A robot's shoulder motor and its two plugs need a lid that a fitter can take off with one key and that survives knocks in a dry cell. It closes a flat upright rim, whose outline is a circle of 106 mm radius about the motor's axis, blended, by an upright line on the right and a hollow 120 mm radius on the left, into a lobe of 48 mm radius centred 58 mm to the right and 105 mm below. M5 threads, 14 mm deep, wait in the rim 95 mm from the axis, at 0°, 70°, 180° and 245° anticlockwise from the right, while the motor's Ø80 end stands 25 mm out of the rim; the shop has a foundry but no money for moulds, for 200 lids a year.

A plastic lid of this shape wants a mould, which is ruled out. A sand casting in A356 needs only a pattern, and its walls of 4 to 5.5 mm take knocks. Only the rim, the screw holes and their seats are machined; then the lid is painted, with the rim masked. The rim must stay bare, as the turret's is, because this joint earths the lid over the 220 V motor's plugs.

The outline follows the rim, lobe included, so there is no step at the joint. The lid is 80 mm deep. Its side leans in 5 mm over the first 40 mm and then 30 mm over the rest, as a wide bevel, so the pattern draws easily. Inside, 51 mm remain over the motor's end.

Screws through the full depth would be very long. Instead, four pockets of 10 mm radius sink to 15 mm above the rim, and M5 × 25 screws do. Each pocket runs out through the side of the lid, so it draws with the pattern and a straight key reaches the head. A 1.5 mm spot face gives each head a flat seat.

CAD program (build123d, mm):

```python
"""Shoulder cover, laid on its rim: the rim is at z = 0 and the depth runs along +z.

The motor's axis is x = y = 0; on the robot +x points right and +y up.
"""

import math
from collections import namedtuple
from build123d import *

DRAFT_ANGLE = 1.2
DRAFT = math.tan(math.radians(DRAFT_ANGLE))
LEAD = 0.5  # lead-in chamfer of a bored seat; this lid has none
DRILL_POINT = 140
SPOT = 1.5
PITCH = {3: 0.5, 4: 0.7, 5: 0.8, 6: 1, 8: 1.25, 10: 1.5, 12: 1.75, 36: 1.5}
CORE = {3: 2.5, 4: 3.3, 5: 4.2, 6: 5, 8: 6.8, 10: 8.5, 36: 34.5}
CLEAR = {3: 3.4, 4: 4.5, 5: 5.5, 6: 6.6, 8: 9, 10: 11, 12: 14}
SINK = {3: 6.5, 4: 8, 5: 10, 6: 11, 8: 14, 10: 18, 12: 25}
BARREL_R = 106
LOBE_R = 48
LOBE_DROP = 105
LOBE_BLEND = 120
PEAR_LEVELS, PEAR_SCREW_R, PEAR_ANGLES, PEAR_FLOOR = ((0, 1), (40, 5), (80, 35)), 95, (0, 70, 180, 245), 15


def sin(a):
    return math.sin(math.radians(a))


def cos(a):
    return math.cos(math.radians(a))


def polar(r, a):
    return r * cos(a), r * sin(a)


def ring(face, pcd, angles, start=0):
    angles = [start + 360 * k / angles for k in range(angles)] if isinstance(angles, int) else angles
    return [face * Pos(*polar(pcd / 2, a)) for a in angles]


def level(z):
    return Pos(0, 0, z)


Screws = namedtuple("Screws", "m length grip places")
PEAR_SCREWS = Screws(5, 25, PEAR_FLOOR - SPOT, ring(level(PEAR_FLOOR - SPOT), 2 * PEAR_SCREW_R, PEAR_ANGLES))
Holes = namedtuple("Holes", "kind places d depth through sink", defaults=(False, None))


def passing(screws, sink=0, frame=Pos(), wide=None):
    """Clearance holes for a set of screws."""
    return Holes("drilled", [frame * p for p in screws.places], CLEAR[screws.m], screws.grip, True, (wide or SINK[screws.m], sink) if sink else None)


def drilled_depth(h):
    """How deep the drill's full diameter goes in a blind hole."""
    return h.depth + {"tapped": 2 * PITCH.get(h.d, 1), "reamed": 1}.get(h.kind, 0)


def drill_size(h):
    return CORE[h.d] if h.kind == "tapped" else round(h.d - 0.2, 1) if h.kind == "reamed" else h.d


def revolved(points):
    with BuildPart() as solid:
        with BuildSketch(Plane.XZ):
            Polygon(*points, align=None)
        revolve(axis=Axis.Z)
    return solid.part


def cutter(h):
    """What one hole takes away."""
    r, core = h.d / 2, drill_size(h) / 2
    top = [(0, h.sink[1]), (h.sink[0] / 2, h.sink[1]), (h.sink[0] / 2, 0), (r, 0)] if h.sink else [(0, 0), (r + LEAD, 0), (r, -LEAD)] if h.kind == "bored" else [(0, 0), (r, 0)]
    if h.through or h.kind in ("bored", "milled"):
        return revolved([*top, (r, -h.depth), (0, -h.depth)])
    step = [(core, -h.depth), (core, -drilled_depth(h))] if core < r else []
    return revolved([*top, (r, -h.depth), *step, (0, -drilled_depth(h) - core / math.tan(math.radians(DRILL_POINT / 2)))])


def cut_holes(table):
    """Takes a table of holes out of the part that is being built."""
    for h in table.values():
        tool = cutter(h)
        add([p * tool for p in h.places], mode=Mode.SUBTRACT)


def lofted(outline, levels, frame=Pos()):
    """A solid through outline(inset) at each (z, inset) of a frame."""
    return Solid.make_loft([(frame * level(z) * outline(inset)).face().outer_wire() for z, inset in levels], ruled=True)


def slot(a, b, r):
    with BuildSketch() as sketch:
        SlotCenterPoint(((a[0] + b[0]) / 2, (a[1] + b[1]) / 2), b, 2 * r)
    return sketch.sketch


def pear(inset):
    """The shoulder's outline: the barrel, and a lobe for the motor's plugs."""
    big, small, blend = BARREL_R - inset, LOBE_R - inset, LOBE_BLEND + inset
    lobe = Vector(BARREL_R - LOBE_R, -LOBE_DROP)
    a, b = BARREL_R + LOBE_BLEND, LOBE_R + LOBE_BLEND
    turn = math.degrees(math.atan2(lobe.Y, lobe.X) - math.acos((a * a + lobe.length ** 2 - b * b) / (2 * a * lobe.length)))
    centre = Vector(*polar(a, turn))
    on_big, on_small = Vector(*polar(big, turn)), lobe + (centre - lobe).normalized() * small
    with BuildSketch() as sketch:
        with BuildLine():
            ThreePointArc((big, 0), (0, big), on_big)
            RadiusArc(on_big, on_small, blend)
            ThreePointArc(on_small, lobe + Vector(0, -small), (big, -LOBE_DROP))
            Line((big, -LOBE_DROP), (big, 0))
        make_face()
    return sketch.sketch


Shell = namedtuple("Shell", "outline outside inside screws ways pocket wall")
SHOULDER_COVER = Shell(pear, PEAR_LEVELS, ((0, 5.5), (38.5, 9), (76, 37)), PEAR_SCREWS, PEAR_ANGLES, 10, 4)


def screw_pockets(shell, grow, z0):
    floor = shell.screws.grip + SPOT
    levels = [(z, (floor - z) * 2 * DRAFT) for z in (z0, shell.outside[-1][0] + 1)]
    return [lofted(lambda i: slot((0, 0), (30, 0), shell.pocket + grow - i), levels, Pos(p.position.X, p.position.Y) * Rot(0, 0, a)) for p, a in zip(shell.screws.places, shell.ways)]


def shell_skin(shell, stock=0):
    (z, inset), *_ = shell.outside[1:]
    with BuildPart() as skin:
        add(lofted(shell.outline, [(-stock, -stock * inset / z), *shell.outside[1:]]))
        add([p.fillet(min(shell.pocket - 6, 3), p.faces().sort_by(Axis.Z)[0].edges()) for p in screw_pockets(shell, 0, shell.screws.grip + SPOT)], mode=Mode.SUBTRACT)
    return skin.part


def shell_room(shell, stock=0):
    with BuildPart() as room:
        add(lofted(shell.outline, [(-stock - 1, shell.inside[0][1] - (stock + 1) * DRAFT), *shell.inside[1:]]))
        fillet(room.faces().sort_by(Axis.Z)[-1].edges(), 4)
        add(screw_pockets(shell, shell.wall, -stock - 2), mode=Mode.SUBTRACT)
    return room.part


def shell_holes(shell):
    return {"screw holes": passing(shell.screws, SPOT, wide=12)}


shell = SHOULDER_COVER

with BuildPart() as cover:
    add(shell_skin(shell))
    add(shell_room(shell), mode=Mode.SUBTRACT)
    cut_holes(shell_holes(shell))

result = cover.part
```
